This is the ring that carries a motor's magnets on its shaft and closes their flux. Take its front face as datum. The shaft's seat is 12.04 h6 and 16.5 mm long; a 15 mm collar stops the ring at the datum, and it goes on from the rear. One gap between two magnets must lie in line with the middle of the shaft's flats, because the magnet for the position sensors is timed from them.

Ten arc magnets start at the datum. Each is 15 long and 3 thick, spans 26 degrees, has an inner radius of 16.55 and wants a 0.05 glue line. Their even spacing matters, because uneven poles make the motor cog. The rotor turns at up to 4000 rpm and sees 0.6 N m in a hard stop. There is free room to 19 mm behind the datum. Plan for 10,000 a year.

The ring has one section over its whole length and must conduct flux, so pressing and sintering it from iron powder gives the shape in one stroke. Only the bore is reamed, to 12 H7.

The outside is 33 mm, which leaves the 0.05 mm of glue under each magnet. Ten magnets of 26 degrees leave gaps of 10 degrees, 2.9 mm wide at this radius. A rib 2.8 wide and 0.8 high fills each gap. If every magnet is bonded against the same side of its rib, the ribs set the pitch and no spacing jig is needed.

The length of 16.5 mm fills the shaft's seat. Even the loosest fit leaves about 0.01 mm of interference, or some 50 MPa on the seat. At a friction of 0.1 that holds about 18 N m against 0.6, so there is no key. The press nest must hold a rib in line with the shaft's flats, which times the poles. A 0.3 mm lead-in at the front of the bore starts the press straight.

The part in FreeCAD (millimetres):

```python
"""Rotor core."""

import math

import FreeCAD as App
import Part
from FreeCAD import Vector

POLES = 10
CORE_D, CORE_BORE, CORE_L, CORE_LEAD_IN = 33, 12, 16.5, 0.3
CORE_RIB_W, CORE_RIB_H = 2.8, 0.8
CORE_RIB_R = 0.4


def core_outline():
    """A rib stands between each two magnets."""
    radius = CORE_D / 2
    top = radius + CORE_RIB_H
    side = CORE_RIB_W / 2
    foot = math.sqrt(radius**2 - side**2)
    r = CORE_RIB_R
    mid = r * (1 - math.sqrt(0.5))  # from the sharp corner to the middle of its arc
    pitch = 360 / POLES

    edges = []
    for i in range(POLES):
        turn = App.Rotation(Vector(0, 0, 1), (i + 0.5) * pitch)
        half = App.Rotation(Vector(0, 0, 1), (i + 1) * pitch)
        following = App.Rotation(Vector(0, 0, 1), ((i + 1) % POLES + 0.5) * pitch)
        p = [
            turn.multVec(Vector(x, y, 0))
            for x, y in (
                (foot, -side),
                (top - r, -side),
                (top - mid, -side + mid),
                (top, -side + r),
                (top, side - r),
                (top - mid, side - mid),
                (top - r, side),
                (foot, side),
            )
        ]
        edges += [
            Part.LineSegment(p[0], p[1]).toShape(),
            Part.Arc(p[1], p[2], p[3]).toShape(),
            Part.LineSegment(p[3], p[4]).toShape(),
            Part.Arc(p[4], p[5], p[6]).toShape(),
            Part.LineSegment(p[6], p[7]).toShape(),
            Part.Arc(
                p[7],
                half.multVec(Vector(radius, 0, 0)),
                following.multVec(Vector(foot, -side, 0)),
            ).toShape(),
        ]
    return Part.Face(Part.Wire(edges))


core = core_outline().extrude(Vector(0, 0, CORE_L))
core = core.cut(Part.makeCylinder(CORE_BORE / 2, CORE_L))
core = core.cut(Part.makeCone(CORE_BORE / 2 + CORE_LEAD_IN, CORE_BORE / 2, CORE_LEAD_IN))

result = core
Part.show(result)
```
